We need the fixed half of the door hinge on a switchgear unit, 3,000 a year. Take x to the right, y backwards from the door's face and z up, all in mm.

The door turns on two 4 mm pins, fixed in it, on the axis x 9.5, y 7.5. They span z 0.3–20.3 and 178.5–198.5. The door leaves windows for your part at x 2–17.4, z 6.1–15.9 and 181.6–191.4. Above, between and below them its rim sweeps a radius of 12.1 about the axis.

Behind, the housing's flange has its face at y 33. From it three pads, x 5–19 and 15 high, stand forward to y 30.2, with 4.2 × 13 tapping screws from the rear at x 13.5, z 35, 100 and 165. Each screw stands 10.6 out of its pad. The housing wall begins at x 22. The part is visible beside the door and covers the flange from z 0 to 199.5.

Allow for a 3 kg door with its centre of mass 250 from the axis. Indoors, flame-retardant.

A 3 kg door at 250 mm pulls on hinges about 175 mm apart with 29 × 250 / 175 = 41 N. That is light enough for moulded knuckles, so post and knuckles are one injection moulding in glass-filled, flame-retardant nylon.

Two knuckles, each 9 mm high, reach forward through the door's windows. Their front corners are rounded to 7 mm, because the door swings round them. The bores are 4.2 mm, so the pins turn freely. Above, between and below the knuckles the front is scooped to a radius of 12.6 mm, which clears the sweeping rim by 0.5 mm.

A solid post would sink and warp. It is hollow from behind with 2.5 mm side walls, and the hollow continues into the knuckles. Three bosses inside meet the flange's pads and take the screws from the rear, so no head shows at the front. The pilot holes are 8 mm deep, which leaves 2.3 mm of wall in front of them. At 12 mm they would reach y 18.2, while the scooped front lies at y 19.45 there: all three would break through, and the screws' tips would show when the door is open. The 4.2 × 13 screws stand 10.6 mm out of their pads, 2.6 mm more than these pilots take, and would be driven into the front wall. The housing's designer is therefore asked to change them to 4.2 × 9.5, which reach 7.1 mm into the bosses.

The part in CadQuery (millimetres):

```python
"""Hinge post."""

from math import radians, tan
import cadquery as cq

RIM = 2.5
DRAFT = 0.6
PLAY = 0.3
COVE = 1.5
ROOT = 1
SMALL_BOSS = 8.5
SMALL_PILOT = 3.4
LEFT = 22
FLANGE_Y = (33, 36.3)
CORNER = 7.5
DOOR = (2, 588, 0, 199.5)
HINGE_RIM = 17
HINGE, HINGE_PIN, KNUCKLES_Z = (DOOR[0] + CORNER, CORNER), 4, [(6.5, 15.5), (182, 191)]
POST_SCREWS, POST_SEAT_Y = [(13.5, z) for z in (35, 100, 165)], (30.2, 32.5)
SLOPE = tan(radians(DRAFT))


def bosses(places, start, end, depth, diameter=SMALL_BOSS, pilot=SMALL_PILOT):
    """Drafted screw bosses rising along +Y from start to end, and their pilot holes."""
    posts = (
        cq.Workplane("ZX", origin=(0, start, 0))
        .pushPoints([(z, x) for x, z in places])
        .circle(diameter / 2 + SLOPE * (end - start))
        .extrude(end - start, taper=DRAFT)
    )
    pilots = (
        cq.Workplane("XZ", origin=(0, end, 0))
        .pushPoints(places)
        .circle((pilot + SLOPE * depth) / 2)
        .extrude(depth, taper=DRAFT)
    )
    return posts, pilots


def knuckle(z0, z1, inset):
    return (
        cq.Workplane("XZ", origin=(DOOR[0] + CORNER, FLANGE_Y[0], (z0 + z1) / 2))
        .rect(2 * (CORNER - inset), z1 - z0 - 2 * inset)
        .extrude(FLANGE_Y[0] - inset, taper=DRAFT)
        .faces("<Y")
        .edges("<X or >X")
        .fillet(CORNER - 0.5 - inset)
    )


x0, _, z0, z1 = DOOR
width, height = LEFT - PLAY - x0, z1 - z0
back = cq.Workplane("XZ", origin=(x0 + width / 2, FLANGE_Y[0], (z0 + z1) / 2))
hinge_axis = cq.Workplane("XY", origin=(*HINGE, z0))

post = back.rect(width, height).extrude(FLANGE_Y[0] - HINGE_RIM - 0.5, taper=DRAFT)
# the door's rim sweeps through here
post = post.cut(hinge_axis.circle(25.2 / 2).extrude(height))
for za, zb in KNUCKLES_Z:
    post = post.union(knuckle(za, zb, 0))

hollow = (
    back.placeSketch(cq.Sketch().rect(width - 2 * RIM, height - 2 * RIM).vertices().fillet(COVE))
    .extrude(FLANGE_Y[0] - HINGE_RIM - 5, taper=DRAFT)
    .faces("<Y")
    .edges()
    .fillet(ROOT)
)
post = post.cut(hollow)
for za, zb in KNUCKLES_Z:
    post = post.cut(knuckle(za, zb, RIM))

# for 4.2 x 9.5 screws; deeper pilots would break through the scooped front
screw_posts, screw_pilots = bosses(POST_SCREWS, HINGE_RIM + 5, POST_SEAT_Y[0], 8)
post = post.union(screw_posts).cut(screw_pilots)
post = post.cut(hinge_axis.circle((HINGE_PIN + 0.2) / 2).extrude(height))

result = post
```
